Shaft of a 1.8 kW servo motor. Stations are in mm from the mounting face, plus toward the driven end.

- Driven end: 24 h6 × 40, tip at +58, keyway 8 wide and 4 deep, M5 thread.
- Optional seal: its lip runs on 28 mm, ahead of station 0.
- Front bearing, bore 30: −5 to −21. It fixes the shaft both ways.
- Rotor core, bore 32 with an inward tab 6 wide: −30 to −90, with a 2 mm end plate on each side.
- Brake hub, bore 25, with a 6 mm key: −96 to −113.
- Brake body, bore 28: −121.5 to −153.
- Rear bearing, bore 20: −154 to −168.
- Encoder hub, 1:10 taper, 10 mm at −169; clocked by a 2 mm pin and drawn on by an M4 screw.
- Loads: 980 N sideways and 392 N axially at the tip; 28.7 N m peak.
- 20,000 a year.

Every neighbour is round and coaxial, so the shaft is turned from C45 bar. The keyways are milled, and the seats and taper ground between centres so that they run true together. For that, the M5 and M4 holes open in 60° countersinks, 8 mm across at the driven end and 6 mm at the encoder end. A 90° countersink or a bare thread would meet the grinder's 60° centre only on an edge. The smaller countersink stops 0.5 mm short of the floor of the pin's keyway, and leaves 6.3 mm of the M4 hole's 8 mm of thread.

A 38 mm collar from −21 to −28 stops two neighbours: the front bearing rests on its front and the rotor's end plate on its back. Smaller steps at −96 and −154 stop the brake hub and the rear bearing. Behind the collar the diameters only fall: 32, 30, 25, 24.8, 20, then the taper. Core, brake hub and rear bearing therefore all go on from the rear, each past seats smaller than its own.

Grooves for circlips hold the front bearing and the brake hub. One 6 mm keyway, 2 mm deep, takes the tabs along the whole core.

Away from the circlip grooves, bending peaks at the driven end's shoulder: 980 × 40 / 1,357 mm³ = 29 MPa. A 1 mm fillet eases that corner, and the keyway, 29 mm long from the tip, stops 11 mm short of it.

The bearing journals are 0.01 mm over nominal for a light press fit.

The model, in FreeCAD:

```python
"""Shaft."""

import math
import FreeCAD as App
import Part
from FreeCAD import Vector

LEAD = 0.5  # lead-in chamfers
PITCH = {3: 0.5, 4: 0.7, 5: 0.8, 6: 1}
POINT = 140  # drill point
SHEET, SHEETS, STACK_Z = 0.5, 120, -30
STACK = SHEET * SHEETS
BALANCE_T = 2
CORE_SEAT = 32
CORE_FIT = 0.04
TAB_DEEP = 2
TIP_Z, END_D, END_L, END_FILLET, SHOULDER_D = 58, 24, 40, 1, 28
KEYWAY_W = 8
KEYWAY_DEEP = 4
KEYWAY_L = 29
TIP_TAP = 12
TIP_SINK, STUB_SINK = 4, 3  # radii of the centres for grinding, at the driven end and the encoder end
CENTRE = 60  # their angle
FRONT_BEARING, FRONT_BEARING_Z = (30, 62, 16), -5  # 6206
REAR_BEARING = (20, 47, 14)
REAR_BEARING_Z = -154
JOURNAL_FIT, COLLAR_D, HUB_SEAT, HUB_FIT, WAIST_D = 0.01, 38, 25, 0.02, 24.8
STUB_D, STUB_Z, STUB_L, STUB_TAP, STUB_TAPER = 10, -169, 9, 8, 1 / 10  # the taper centres the code wheel
FRONT_CLIP, HUB_CLIP = (28.6, 1.5, 5, 3.5), (23.9, 1.2, 4.4, 3)  # DIN 471: groove, thickness, lug, back
KEY_W, KEY_L, KEY_DEEP = 6, 14, 3.5
HUB_Z = -96
HUB_L = 17
INDEX_Z = -174
INDEX_WAY_W = 2.05
INDEX_WAY_R = 3.5


def keyway(y, z, length, width):
    """A round-ended keyway along Z, centred at z, from its floor at y outward; length is overall."""
    r = width / 2
    z0, z1 = z - length / 2 + r, z + length / 2 - r
    a, b = Vector(-r, y, z0), Vector(-r, y, z1)
    c, d = Vector(r, y, z1), Vector(r, y, z0)
    wire = Part.Wire([
        Part.LineSegment(a, b).toShape(),
        Part.Arc(b, Vector(0, y, z1 + r), c).toShape(),
        Part.LineSegment(c, d).toShape(),
        Part.Arc(d, Vector(0, y, z0 - r), a).toShape(),
    ])
    return Part.Face(wire).extrude(Vector(0, KEY_W, 0))


def turned(points):
    """A solid turned about Z from half a section, (r, z)."""
    points = [p for p, q in zip(points, points[1:] + points[:1]) if p != q]
    wire = Part.makePolygon([Vector(r, 0, z) for r, z in points + points[:1]])
    return Part.Face(wire).revolve(Vector(0, 0, 0), Vector(0, 0, 1), 360)


def band(r0, r1, z0, z1):
    return turned([(r0, z0), (r1, z0), (r1, z1), (r0, z1)])


def drill_depth(d, deep):
    """To the drill's tip, for a thread of that depth."""
    return deep + 2 * PITCH[d] + (d - PITCH[d]) / 2 / math.tan(math.radians(POINT / 2))


def tapped(d, deep):
    """A blind tapped hole below z = 0."""
    core = (d - PITCH[d]) / 2
    return turned([(0, 0), (d / 2, 0), (d / 2, -deep), (core, -deep), (core, -deep - 2 * PITCH[d]), (0, -drill_depth(d, deep))])


def centre(r):
    """A centre for grinding below z = 0."""
    h = r / math.tan(math.radians(CENTRE / 2))
    return Part.makeCone(0, r, h, Vector(0, 0, -h))


PLATE_Z = FRONT_BEARING_Z - FRONT_BEARING[2]
CORE_END_Z, TAIL_Z = STACK_Z - STACK - BALANCE_T - 2, STUB_Z - STUB_L


def stub_r(z):
    return (STUB_D - (STUB_Z - z) * STUB_TAPER) / 2


def shaft_steps():
    """Diameter, and the stations where it begins and ends, from the tip to the rear journal."""
    stations = [TIP_Z, TIP_Z - END_L, FRONT_BEARING_Z + 4.5, PLATE_Z, STACK_Z + BALANCE_T, CORE_END_Z, HUB_Z, HUB_Z - HUB_L - 4, REAR_BEARING_Z, STUB_Z]
    sizes = [END_D, SHOULDER_D, FRONT_BEARING[0] + JOURNAL_FIT, COLLAR_D, CORE_SEAT + CORE_FIT, 30, HUB_SEAT + HUB_FIT, WAIST_D, REAR_BEARING[0] + JOURNAL_FIT]
    return list(zip(sizes, stations, stations[1:]))


def step_end(d):
    """The radius at which a step's lead-in ends; that of the hub's seat runs out into the waist."""
    return max(d / 2 - LEAD, WAIST_D / 2) if d > WAIST_D else d / 2 - LEAD


CLIP_GROOVES = [(FRONT_CLIP[0], FRONT_BEARING_Z, FRONT_BEARING_Z + FRONT_CLIP[1] + 0.1), (HUB_CLIP[0], HUB_Z - HUB_L - HUB_CLIP[1] - 0.1, HUB_Z - HUB_L)]

line = []
for d, z0, z1 in shaft_steps():
    r = d / 2
    line += [(r - LEAD, z0), (r, z0 - LEAD)] if z0 >= PLATE_Z else [(r, z0)]
    line += [(r, z1 + LEAD), (step_end(d), z1)] if z0 <= PLATE_Z else [(r, z1)]
shaft = turned([(0, TIP_Z), *line, (STUB_D / 2, STUB_Z), (stub_r(TAIL_Z + LEAD), TAIL_Z + LEAD), (stub_r(TAIL_Z) - LEAD, TAIL_Z), (0, TAIL_Z)])

# the root of the driven end, at the shoulder
root = [
    e for e in shaft.Edges
    if isinstance(e.Curve, Part.Circle)
    and abs(e.Curve.Radius - END_D / 2) < 1e-4
    and abs(e.Curve.Center.z - (TIP_Z - END_L)) < 1e-4
]
shaft = shaft.makeFillet(END_FILLET, root)

for d, z0, z1 in CLIP_GROOVES:
    shaft = shaft.cut(band(d / 2, COLLAR_D, z0, z1))

for way in (
    keyway(END_D / 2 - KEYWAY_DEEP, TIP_Z, 2 * KEYWAY_L, KEYWAY_W),
    keyway(HUB_SEAT / 2 - KEY_DEEP, HUB_Z - HUB_L / 2, KEY_L, KEY_W),
    keyway(CORE_SEAT / 2 - TAB_DEEP, (STACK_Z + HUB_Z) / 2, STACK_Z - HUB_Z + KEY_W, KEY_W),
    keyway(INDEX_WAY_R, TAIL_Z, 2 * (INDEX_Z + 1 - TAIL_Z) + INDEX_WAY_W, INDEX_WAY_W),
):
    shaft = shaft.cut(way)

for tool in (tapped(5, TIP_TAP), centre(TIP_SINK)):
    shaft = shaft.cut(tool.translated(Vector(0, 0, TIP_Z)))
for tool in (tapped(4, STUB_TAP), centre(STUB_SINK)):
    tool = tool.rotated(Vector(0, 0, 0), Vector(1, 0, 0), 180)
    shaft = shaft.cut(tool.translated(Vector(0, 0, TAIL_Z)))

result = shaft
Part.show(result)
```
